The supply lead of a recliner actuator leaves its gearbox through a sloping wall and needs a seal and strain relief there. The lead is round, 3.8 mm in diameter. The hole is 7 mm across and square to the wall, which is 3 mm thick. It is split down the middle: one half lies in the gearbox body, the other in its lid, and the lead is laid in before the lid closes. Someone will tug on the lead with up to 50 N, and none of that may reach the wires' connectors inside. Outside, the lead bends away in a loop. Dry rooms, some grease inside. 100,000 a year.

Because the hole opens in two halves, the piece can be larger than the hole on both sides of the wall and needn't be pushed through. TPE moulded straight onto the lead grips it without a clamp, and the lead lies in the mould's parting.

It is a round shape 7 mm long. The neck is 7.6 mm in a 7 mm hole, so closing the lid squeezes it by 0.3 mm all round. Inside sits a flange of 13 mm, 2.6 mm thick, which takes the tug: 50 N over the 62 mm² where it meets the neck is 0.8 MPa. The bond to the lead, about 84 mm², sees 0.6 MPa and should be proved by a pull test. Outside, a thin lip of 10 mm covers the edge of the hole.

The model, in FreeCAD:

```python
"""Grommet. Z = 0 is the gearbox's outside. Body and lid squeeze its neck, and the flange inside takes a pull on the lead."""

import FreeCAD as App
import Part
from FreeCAD import Vector

WALL = 3
GROMMET_NECK_D = 7
GROMMET_SQUEEZE = 0.3
GROMMET_LIP = (10, 1.2)
GROMMET_ANCHOR = (13, 2.6)
CABLE_D = 3.8


def cylinder_between(radius, z0, z1):
    """A cylinder about Z by its ends."""
    return Part.makeCylinder(radius, z1 - z0, Vector(0, 0, z0))


bore, neck, inside = CABLE_D / 2, GROMMET_NECK_D / 2 + GROMMET_SQUEEZE, -WALL - 0.1
lip = cylinder_between(GROMMET_LIP[0] / 2, 0.1, 0.1 + GROMMET_LIP[1])
anchor = cylinder_between(GROMMET_ANCHOR[0] / 2, inside - GROMMET_ANCHOR[1], inside)
grommet = cylinder_between(neck, inside, 0.1).multiFuse([lip, anchor]).removeSplitter()
rims = [e for e in grommet.Edges if isinstance(e.Curve, Part.Circle) and e.Curve.Radius > neck + 0.1]
grommet = grommet.makeFillet(0.5, rims)
grommet = grommet.cut(cylinder_between(bore, inside - GROMMET_ANCHOR[1] - 1, 0.1 + GROMMET_LIP[1] + 1))

result = grommet
Part.show(result)
```
